- Floor and side walls of the bay that holds the controller in a robot cart.
- The controller is 430 wide, 425 deep and 174 high, and weighs 16 kg. It slides in from the front; its plugs and warm air are at the rear.
- It is held from below by four M5 screws. Measured from the bay's front edge and middle, they lie 107.5 and 427.5 back, at 165 left and 195 right.
- The bay lies between two posts 490 apart.
- It rests on a front rail (0 to 50 back) and a cross beam (480 to 520 back), with their tops level, and is welded to both.
- The rail over the opening is 255 above those tops.
- Jolts on thresholds: take 3 g.
- Needed: 100 a year, indoors.

One sheet bent to a U gives floor and both walls without a seam, and leaves front and rear open for the controller, its plugs and its air. It is laser cut from 2 mm DC01, 487 wide over the bends and 520 deep, so it reaches across both supports. The sides rise 253 mm, almost to the rail above. At 490 wide and 255 high it would have no play, either between the posts or under that rail, and a frame or a bend slightly off size would keep it out. So it has 3 mm between the posts and 2 mm under the rail.

The floor spans 430 mm between the supports. As a flat sheet under 157 N it would see 157 x 430 / 8 / 325 mm³ = 26 MPa, or 78 MPa at 3 g, and sag about 2.4 mm. The bent sides stiffen its edges, so it sags less.

Inside it is 483 wide and 251 high, which leaves room to slide the controller in at a slant. Four 5.5 mm holes pass the M5 screws. They lie off centre because the controller does.

CAD program (OpenSCAD, mm):

```openscad
// Bay liner. The origin is under the middle of its floor: the bay's front edge is at y = -260, and x points right as seen from the front.

$fn = 96;
eps = 0.1;

CLEARANCE = 5.5;  // M5

CART = [610, 960];
DECK = 720;
POST = [60, 60, 3];
FRONT_RAIL = [50, 50, 3];
DECK_PLATE = 12;
FRAME_HEAD = DECK - DECK_PLATE;
BETWEEN_POSTS = CART[0] - 2 * POST[0];
SHELF = 403;
BAY_DEPTH = 520;
CONTROLLER = [430, 425, 174];
CONTROLLER_AT = [15, 55];
CONTROLLER_SCREWS = [for (i = [-1, 1], j = [-1, 1]) [i * 180, CONTROLLER[1] / 2 + j * 160]];

BAY_PLAY = [3, 2];  // between the posts, and under the rail over the opening
BAY_SIDE = FRAME_HEAD - FRONT_RAIL[1] - SHELF - BAY_PLAY[1];
BAY = [BETWEEN_POSTS - BAY_PLAY[0], BAY_DEPTH, 2];

// A block from bottom to top with its two lower corners rounded.
module trough(width, bottom, top, r) {
    hull() {
        for (s = [-1, 1])
            translate([s * (width / 2 - r), bottom + r])
                circle(r);
        translate([-width / 2, top - 1])
            square([width, 1]);
    }
}

// A sheet of u x v outside on z = 0, with both sides folded up to height at an inner radius of one thickness.
module folded(u, v, thick, height) {
    rotate([90, 0, 0])
        linear_extrude(height = v, center = true)
            difference() {
                trough(u, 0, height, 2 * thick);
                trough(u - 2 * thick, thick, height + eps, thick);
            }
}

difference() {
    folded(BAY[0], BAY[1], BAY[2], BAY_SIDE);
    for (at = CONTROLLER_SCREWS)
        translate([at[0] + CONTROLLER_AT[0], at[1] + CONTROLLER_AT[1] - BAY_DEPTH / 2, -eps])
            cylinder(d = CLEARANCE, h = BAY[2] + 2 * eps);
}
```
